- Drives the belt that turns the input of a welding robot's forearm reducer at half the motor's speed.
- Datum: the motor's mounting face. The shaft is 14 mm across and 30 mm long, with a 5 mm key.
- Belt: HTD 5M, 9 mm wide, 430 mm long, running from 18.5 to 27.5 mm off the datum.
- The other pulley has 48 teeth, 123.5 mm away. Its only flange guides the belt on the side toward the motor, at 18 mm.
- Motor and pulley go in together through an opening 50 mm high.
- Torque: 1.27 N m continuous, 2.2 N m peak, reversing.
- Covered belt room, into which a little dust gets. 300 a year.

Half speed against 48 teeth means 24 teeth, with an outside diameter of 37.06 mm. At 2.2 N m the belt pulls with 2.2 / 0.0191 = 115 N, spread over about ten teeth, so aluminium 6061-T6 is strong enough and adds little inertia.

The pulley is 14 mm long and ends flush with the shaft. Its teeth cover 16 to 28 mm from the motor's face, wider than the belt on both sides. The other pulley already guides the belt toward the motor, so this one needs a single flange, 2 mm thick, at the shaft's free end. The belt has 10 mm between the two flanges. At 41 mm across, the flange passes the 50 mm opening.

The blank is turned and bored, the grooves are milled and the keyway is broached. An M3 set screw presses on the key and holds the pulley in place along the shaft.

The part in CadQuery (millimetres):

```python
"""J4 motor pulley. z = 0 is the flange's outer face, 30 from the motor's mounting face; z points toward the motor."""

import math
import cadquery as cq

SHAFT_D, KEY_WIDTH = 14, 5
BELT_PITCH = 5
TEETH = 24
KEY_PLAY = 0.2
# A DIN 6885 key stands this far from the axis.
KEY_TOP = SHAFT_D / 2 + 0.4 * KEY_WIDTH
PULLEY_D = round(TEETH * BELT_PITCH / math.pi - 1.14, 2)
FLANGE_D = round(PULLEY_D) + 4
FLANGE = 2
LENGTH = 14
EDGE = 0.3
SET_SCREW = 3

GROOVE_R = 1.6
GROOVE_TIP = 0.5
GROOVE_DEPTH = 2.1


def groove_centres():
    """The centres of a groove's root arc, on +x, and of the tip arc on its left."""
    r = PULLEY_D / 2
    root, tip = r - GROOVE_DEPTH + GROOVE_R, r - GROOVE_TIP
    angle = math.acos((root ** 2 + tip ** 2 - (GROOVE_R + GROOVE_TIP) ** 2) / (2 * root * tip))
    return cq.Vector(root, 0), cq.Vector(tip * math.cos(angle), tip * math.sin(angle))


def groove_cutter():
    root, tip = groove_centres()
    inward, outward = (root - tip).normalized(), tip.normalized()
    left = [tip + way.normalized() * GROOVE_TIP for way in (inward, inward + outward, outward)] + [tip + outward * 2]
    left = [(p.x, p.y) for p in left]
    right = [(x, -y) for x, y in left]
    return (
        cq.Workplane("XY", origin=(0, 0, FLANGE))
        .moveTo(*right[0])
        .threePointArc((root.x - GROOVE_R, 0), left[0])
        .threePointArc(left[1], left[2])
        .lineTo(*left[3])
        .lineTo(*right[3])
        .lineTo(*right[2])
        .threePointArc(right[1], right[0])
        .close()
        .extrude(LENGTH)
    )


bore_r, flange_r, pulley_r = SHAFT_D / 2, FLANGE_D / 2, PULLEY_D / 2

part = (
    cq.Workplane("XZ")
    .polyline([
        (bore_r + EDGE, 0),
        (flange_r - EDGE, 0),
        (flange_r, EDGE),
        (flange_r, FLANGE - EDGE),
        (flange_r - EDGE, FLANGE),
        (pulley_r, FLANGE),
        (pulley_r, LENGTH - EDGE),
        (pulley_r - EDGE, LENGTH),
        (bore_r + EDGE, LENGTH),
        (bore_r, LENGTH - EDGE),
        (bore_r, EDGE),
    ])
    .close()
    .revolve(360, (0, 0, 0), (0, 1, 0))
)

groove = groove_cutter()
for k in range(TEETH):
    part = part.cut(groove.rotate((0, 0, 0), (0, 0, 1), 360 * k / TEETH))

keyway = cq.Workplane("XY").box(KEY_TOP + KEY_PLAY, KEY_WIDTH, LENGTH, centered=(False, True, False))
set_screw = cq.Workplane("YZ", origin=(0, 0, (FLANGE + LENGTH) / 2)).circle(SET_SCREW / 2).extrude(PULLEY_D)

result = part.cut(keyway).cut(set_screw)
```
